Each of five joints in a desktop arm is closed by a screw on the end of its shaft, and that screw also carries the magnet for the joint's angle sensor. One design serves all five, so 500 are needed a year.

- Shaft ends: Ø5, Ø7 or Ø8, each with an M3 × 0.5 thread 6 mm deep. The screw must seat hard on the end face.
- Under it lie disc springs up to Ø14, which press with their inner edges at Ø5.2 or Ø7.2, or a bearing shim Ø10. Largest force 242 N.
- Magnet: Ø6 × 2 mm, magnetised across its diameter, glued on the axis. Its outer face stands 2.8 mm above the shaft's end, 1.9 mm from the sensor's board.
- The screw turns in a space as narrow as Ø14.
- It must not disturb the magnet's field, and must be tightened from the magnet's side.
- Dry indoor air.

Brass is non-magnetic and turns cleanly, which suits 500 small pieces a year. The Ø13 head covers the springs' inner edges and the shim, and leaves at least 0.5 mm all round in its space.

The head is 2.5 mm thick. A Ø6.05 seat 1.7 mm deep centres the magnet and leaves it 0.3 mm proud, so its face comes to 2.8 mm. The floor under it is 0.8 mm.

The shank is M3, 5 mm long, so it cannot bottom in a 6 mm thread. A relief, Ø2.3 × 1.1 mm, takes the thread away under the head, so that the head seats flat on the shaft. The springs stress it to 242 N / 4.15 mm² = 58 MPa, before tightening.

The weakest section is the 0.8 mm floor, which carries the springs' force from the head's rim to the shank. As a flat ring held at Ø2.3 and Ø6.05, it bends at about 0.6 × 242 N / (0.8 mm)² = 227 MPa, also before tightening. Half-hard free-cutting brass yields at about 310 MPa and bears the springs; soft bar, at about 125 MPa, would not, so the bar must be ordered half-hard. Tightening bends the floor further, because the head bears on the shaft's end outside the relief, and only about 80 MPa is left for it. The torque is still to be found on trial screws: the head must seat hard and the floor take no lasting bend.

The magnet fills the place where a hexagon socket would go. Two Ø1.5 holes at radius 4.8 take a pin driver instead, with about 1 mm of metal on either side.

The model, in CadQuery:

```python
"""Magnet screw. Screwed down hard on the end of its pin, it closes the stack of disc springs and carries the encoder's magnet."""

import math
import cadquery as cq

LEAD_IN = 0.3
MAGNET_D = 6
MAGNET_SUNK = 1.7
GLUE_GAP = 0.05
HEAD_D = 13
HEAD_T = 2.5
SHANK_D = 3
SHANK_L = 5
SHANK_RELIEF = (2.3, 1.1)  # diameter and width
SPANNER_D, SPANNER_R, SPANNER_DEEP = 1.5, 4.8, 1.5  # holes for a pin driver


def bore(mouth, floor, r):
    """A flat-bottomed bore with its lead-in, from the mouth inward."""
    return [(r + LEAD_IN, mouth), (r, mouth + math.copysign(LEAD_IN, floor - mouth)), (r, floor), (0, floor)]


def drill(at, d, deep):
    """A hole down from `at`, with a 118 degree point."""
    tip = deep + d / 2 / math.tan(math.radians(59))
    return (
        cq.Workplane("XZ", origin=at)
        .polyline([(0, 0), (d / 2, 0), (d / 2, -deep), (0, -tip)])
        .close()
        .revolve(360, (0, 0, 0), (0, 1, 0))
    )


relief_d, relief_w = SHANK_RELIEF
outside = [
    (0, -SHANK_L),
    (SHANK_D / 2 - 0.4, -SHANK_L),
    (SHANK_D / 2, 0.4 - SHANK_L),
    (SHANK_D / 2, -relief_w),
    (relief_d / 2, -relief_w),
    (relief_d / 2, 0),
    (HEAD_D / 2, 0),
    (HEAD_D / 2, HEAD_T - LEAD_IN),
    (HEAD_D / 2 - LEAD_IN, HEAD_T),
]
front = bore(HEAD_T, HEAD_T - MAGNET_SUNK, (MAGNET_D + GLUE_GAP) / 2)

screw = cq.Workplane("XZ").polyline(outside + front).close().revolve(360, (0, 0, 0), (0, 1, 0))
for side in (-1, 1):
    screw = screw.cut(drill((side * SPANNER_R, 0, HEAD_T), SPANNER_D, SPANNER_DEEP))

result = screw
```
